Under each rear lift rotor of a survey drone two carbon tubes meet: the boom tube from the front and the tail tube from behind. You design the piece that joins them and carries the motor. Datum: tube axis, below the motor's centre; y aft, z up, mm.

Both tubes are 22 outside, with bores of 20 in front and 21 behind. They end at y -19 and 19, and each has an upright 3 mm cross pin at y ±32. The motor's foot rests at z 14, with four M3 threads on a 25 circle; its 8 mm long screws go in from below, through a 34 mm hole in the boom. The boom leaves 37 each side, 25 above and 27 below. Three 1.3 mm servo leads must get from the boom into the tail tube.

Peak loads: 49 N up, 1.4 N m about z, and 7 N m of bending from the tail. Heat comes from the motor. 300 a year.

The rotor stays upright only if tubes and motor face keep their angle, also when the motor is hot. That calls for metal: 6061-T6, milled from a block and anodised.

The body is 32 x 38 x 27 mm. A pocket from below, 28 x 34 mm, leaves a 3 mm top plate and 2 mm walls. It takes out most of the metal, gives a driver access to the four screws and lets the servo leads in. An 8 mm screw passes the plate and has 5 mm left for the motor's thread.

Sockets reach to y = ±45. Their 22.1 mm bores leave a thin glue line, and a 0.4 mm chamfer leads the tubes in. Each tube stops on the body's end wall, where a 19 mm hole stays open for the leads. The socket walls are 1.2 mm, and pin holes of 3.1 mm fix the angle. The tail's 7 N m and the thrust at 45 mm make about 9 N m, or 9,000 / 405 = 22 MPa at the pin holes.

CAD program (build123d, mm):

```python
"""Rear motor seat."""

import math
from build123d import *

SEAT_W, SEAT_L, SEAT_Z, SEAT_PLATE, SEAT_POCKET = 32, 38, (-13, 14), 3, (28, 34, 4.5)
SEAT_SOCKET_D, SEAT_SOCKET_END, SEAT_BORE, SEAT_STOP_D, SEAT_CENTRE_D, SEAT_LEAD = 24.5, 45, 22.1, 19, 10, 0.4
PIN_HOLE = 3.1
PIN_LENGTH = 25
SEAT_PIN_Y = 32
LIFT_MOTOR = dict(bell=57, length=36, stack=12, teeth=24, bearing=(5, 11, 5), circle=25, screw=3)  # 4 x M3 on a 25 circle
CLEAR = {2: 2.2, 2.2: 2.6, 2.9: 3.2, 3: 3.4, 4: 4.5, 5: 5.5}


def box(x0, x1, y0, y1, z0, z1):
    return Solid.make_box(abs(x1 - x0), abs(y1 - y0), abs(z1 - z0), Plane((min(x0, x1), min(y0, y1), min(z0, z1))))


def rod(d, a, b):
    """A cylinder from point a to point b."""
    way = Vector(b) - Vector(a)
    return Solid.make_cylinder(d / 2, way.length, Plane(a, z_dir=way))


def grid(pitch, centre=(0, 0)):
    """The four corners of a hole pattern."""
    return [(centre[0] + i * pitch[0] / 2, centre[1] + j * pitch[1] / 2) for i in (1, -1) for j in (1, -1)]


def pin_hole(y):
    return rod(PIN_HOLE, (0, y, -PIN_LENGTH / 2 - 3), (0, y, PIN_LENGTH / 2 + 3))


def motor_holes(motor):
    """The four screws of a motor's base."""
    return grid([motor["circle"] * math.sqrt(0.5)] * 2)


ends = [1, -1]

with BuildPart() as seat:
    add(box(-SEAT_W / 2, SEAT_W / 2, -SEAT_L / 2, SEAT_L / 2, *SEAT_Z))
    for end in ends:
        add(rod(SEAT_SOCKET_D, (0, end * SEAT_L / 2, 0), (0, end * SEAT_SOCKET_END, 0)))
        add(rod(SEAT_BORE, (0, end * SEAT_L / 2, 0), (0, end * SEAT_SOCKET_END, 0)), mode=Mode.SUBTRACT)
        add(rod(SEAT_STOP_D, (0, 0, 0), (0, end * SEAT_SOCKET_END, 0)), mode=Mode.SUBTRACT)
        chamfer([e for e in seat.faces().sort_by(Axis.Y)[-(end > 0)].edges() if e.radius < SEAT_BORE / 2 + 0.1], SEAT_LEAD)
        add(pin_hole(end * SEAT_PIN_Y), mode=Mode.SUBTRACT)
    with BuildSketch(Plane.XY.offset(SEAT_Z[1] - SEAT_PLATE)):
        RectangleRounded(*SEAT_POCKET)
    extrude(amount=-50, mode=Mode.SUBTRACT)
    with BuildSketch():
        Circle(SEAT_CENTRE_D / 2)
        with Locations(*motor_holes(LIFT_MOTOR)):
            Circle(CLEAR[3] / 2)
    extrude(amount=50, mode=Mode.SUBTRACT)

result = seat.part
```
